Each air cylinder needs a surface for its type marking, fixed for good to the barrel.

- Place: a rounded edge of the anodised aluminium barrel, 11 mm radius, 102 mm long. The marking should be visible from both adjoining sides.
- On one side, 4.9 mm of flat follows the curve before a raised strip begins. On the other, 13.2 mm follows before a switch slot, which must stay open.
- Surroundings: grease, wiping, -20 to 80 °C.
- Volume: 20,000 a year. The print itself is not part of this job.

Polyester film with adhesive resists grease and wiping, and at 0.1 mm it follows an 11 mm radius easily. It is cut flat on a steel-rule die and rolled round the edge.

The film covers the whole quarter curve and runs on to a flat on each side, so that its ends lie on flat metal and do not try to spring off the curve. The leg toward the raised strip is 4 mm, which stops 0.9 mm short of it. The other leg is 3 mm and stays far from the switch slot. Laid flat, this makes 4 + 3 + π/2 × 11.05 = 24.4 mm, by 19 mm along the barrel.

The part in CadQuery (millimetres):

```python
"""Label. Film wrapped round a corner whose centre line is the z axis."""

import cadquery as cq

CORNER_R = 11
LABEL_T = 0.1
LABEL_L = 19
LABEL_TOP, LABEL_SIDE = 4, 3  # flat legs on either side of the corner

outer_r = CORNER_R + LABEL_T

label = (
    cq.Workplane("XY")
    .moveTo(-LABEL_TOP, CORNER_R)
    .lineTo(0, CORNER_R)
    .tangentArcPoint((CORNER_R, 0), relative=False)
    .lineTo(CORNER_R, -LABEL_SIDE)
    .lineTo(outer_r, -LABEL_SIDE)
    .lineTo(outer_r, 0)
    .tangentArcPoint((0, outer_r), relative=False)
    .lineTo(-LABEL_TOP, outer_r)
    .close()
    .extrude(LABEL_L)
)

result = label
```
